Inside a hair straightener's tail, this insulating block holds two spring contacts against a turning cord end. Millimetres on the cord's axis: x from the hinge, y across, z up.

- Contacts: strips 0.25 x 3, on edge. One starts at x 12.7, y −2.16 and wipes a 2.5 pin at x 24.4. The other starts at x 18.5, y 4.41 and wipes a 7 mm band at x 30.2. Each presses with 1.5 N and needs its first 2 mm free for a wire.
- The pin's tip is at x 22.9. The rotor that carries it begins at x 27.8. Your block should steady the pin.
- Housing: two bosses, 4.4 across, at x 13.6, y ±8.5, with 1.5 of clamping height about z 0. At x 26–27.3 there is a cradle from y −4.8 to 2.8, 5.6 high.

It carries 240 V and 1.1 A at most. 100,000 a year.

If one block holds both the contacts and the pin's bearing, play elsewhere in the tail hardly changes the contact pressure. So I make a frame round the pin, with a 2.7 mm bearing in its rear wall at x 25.9 to 27.5.

The material is flame-retardant PBT with 30% glass, a good insulator that keeps its size in damp air. It is moulded round both contacts, which saves fixing them.

The front wall, 1.6 mm thick, grips the pin's contact; a short arm at x 20.5 grips the band's. Both leave 2 mm of strip free in front for soldering. The frame's window gives the first contact room to flex.

Two open forks, 1.5 mm thick, fit round the housing's bosses with 4.5 mm bores and are clamped there. The rear wall fills the cradle's height, so the block needs no screws of its own. Its sides taper by 1° from the middle for the mould.

The part in CadQuery (millimetres):

```python
"""Swivel socket."""

from math import radians, sin, tan
import cadquery as cq

DRAFT = 1
TAIL_SCREWS = [(13.6, -8.5), (13.6, 8.5)]
SHROUD_D = 4.4
BAND_D = 7
CENTRE_D = 2.5
LEAF_T = 0.25
LEAF_W = 3
LEAF_LEGS, LEAF_BENDS = (4.1, 7.5, 1), (6, -40)
LEAF_REACH = LEAF_T / 2 + LEAF_LEGS[1] * sin(radians(LEAF_BENDS[0]))
PIN_LEAF, BAND_LEAF, TAG_L, SOCKET_T, SOCKET_H, SOCKET_EAR_T = 12.7, 18.5, 2, 1.6, 5.6, 1.5
BEARING_X, BEARING_D, SOCKET_SIDES, SOCKET_RAIL = 25.9, CENTRE_D + 0.2, (-4.8, 2.8), 1.25
LEAF_PLACES = [(PIN_LEAF, -CENTRE_D / 2 - LEAF_REACH), (BAND_LEAF, BAND_D / 2 + LEAF_REACH)]


def drafted_block(x0, x1, y0, y1, draft=DRAFT):
    """A block of the socket's height, drafted both ways from its middle plane."""
    length, width = x1 - x0, y1 - y0
    inset = SOCKET_H * tan(radians(draft))  # both sides together
    half = (
        cq.Workplane("XY", origin=((x0 + x1) / 2, (y0 + y1) / 2, 0))
        .rect(length, width)
        .workplane(offset=SOCKET_H / 2)
        .rect(length - inset, width - inset)
        .loft(ruled=True)
    )
    return half.union(half.mirror("XY"))


def socket_block():
    """A frame round the live contact, whose rear wall is the pin's bearing; so the leaves see only that bearing's play."""
    front, rear, end, (outer, inner) = PIN_LEAF + TAG_L, BAND_LEAF + TAG_L, BEARING_X + SOCKET_T, SOCKET_SIDES
    window = drafted_block(
        front + SOCKET_T, end - SOCKET_T, outer + SOCKET_RAIL, inner - SOCKET_RAIL, draft=-DRAFT
    )
    frame = (
        drafted_block(front, end, outer, inner)
        .union(drafted_block(rear, rear + SOCKET_T, inner - SOCKET_RAIL / 2, 6))
        .cut(window)
    )

    # two forks, clamped round the tail's bosses
    bosses = cq.Workplane("XY").pushPoints(TAIL_SCREWS)
    forks = (
        cq.Workplane("XY")
        .box(SOCKET_T - 0.4, 2 * TAIL_SCREWS[1][1], SOCKET_EAR_T)
        .translate((front + SOCKET_T / 2, 0, 0))
        .union(bosses.circle(SHROUD_D / 2 + 1.2).extrude(SOCKET_EAR_T / 2, both=True))
        .cut(
            cq.Workplane("XY")
            .pushPoints(TAIL_SCREWS)
            .circle(SHROUD_D / 2 + 0.05)
            .extrude(SOCKET_EAR_T, both=True)
        )
        .intersect(cq.Workplane("XY").box(2 * end, 2 * TAIL_SCREWS[1][1] + 2, SOCKET_H))
    )

    bearing = (
        cq.Workplane("YZ", origin=(BEARING_X - 0.5, 0, 0))
        .circle(BEARING_D / 2)
        .extrude(SOCKET_T + 1)
    )
    return frame.union(forks).cut(bearing)


# the straight root of each leaf passes through a wall
leaf_slots = (
    cq.Workplane("XY")
    .pushPoints(LEAF_PLACES)
    .box(LEAF_LEGS[0], LEAF_T, LEAF_W, centered=(False, True, True))
)

result = socket_block().cut(leaf_slots)
```
